Two welded base frames of a laboratory rig are bolted face to face through their end rails. The rails are hollow, and the bolts would pull their walls in. This part sits inside a rail at each bolt and carries the clamping force across.

- Rail: square steel tube 60 × 60 mm, 3 mm wall, with a flat 48 mm wide between its corner radii; the part is welded into it.
- Bolt: M12, square to the rail, through its middle. Neighbouring bolts are 170 mm apart.
- Outer end: a bolt head or nut, 18 mm across flats, bears here with no washer.
- Inner end: a spacer ring, 28 mm outside and 13 mm inside, bears here.
- Both ends finish flush with the rail's outer faces.
- Clamping force: up to 40 kN.
- Indoors, painted with the frame.
- Needed: 8 a year.

The part is a strut in pure compression, so a plain length of S235 round tube does the job, sawn square and welded in.

It is 60 mm long, the full width of the rail, so the bolt clamps steel on steel from face to face and the rail's thin walls are not drawn in. The 13 mm bore gives the M12 bolt 1 mm of play, which lets several bolts find their holes across two welded frames.

The outside is 22 mm. An 18 mm hexagon measures 20.8 mm over its corners, so the head or nut rests wholly on the sleeve's end. The section is π/4 × (22² − 13²) = 247 mm², and 40 kN gives 162 MPa, below the 235 MPa yield. At 22 mm the hole also stays well within the rail's 48 mm flat. The ends have no chamfer.

The part in OpenSCAD (millimetres):

```openscad
// Rail sleeve.

$fn = 96;

rail = 60;
d = 22;     // sleeve welded into a tube where a bolt passes through it
bore = 13;  // clearance hole
length = rail;
eps = 0.01;

difference() {
    cylinder(d = d, h = length);
    translate([0, 0, -eps])
        cylinder(d = bore, h = length + 2 * eps);
}
```
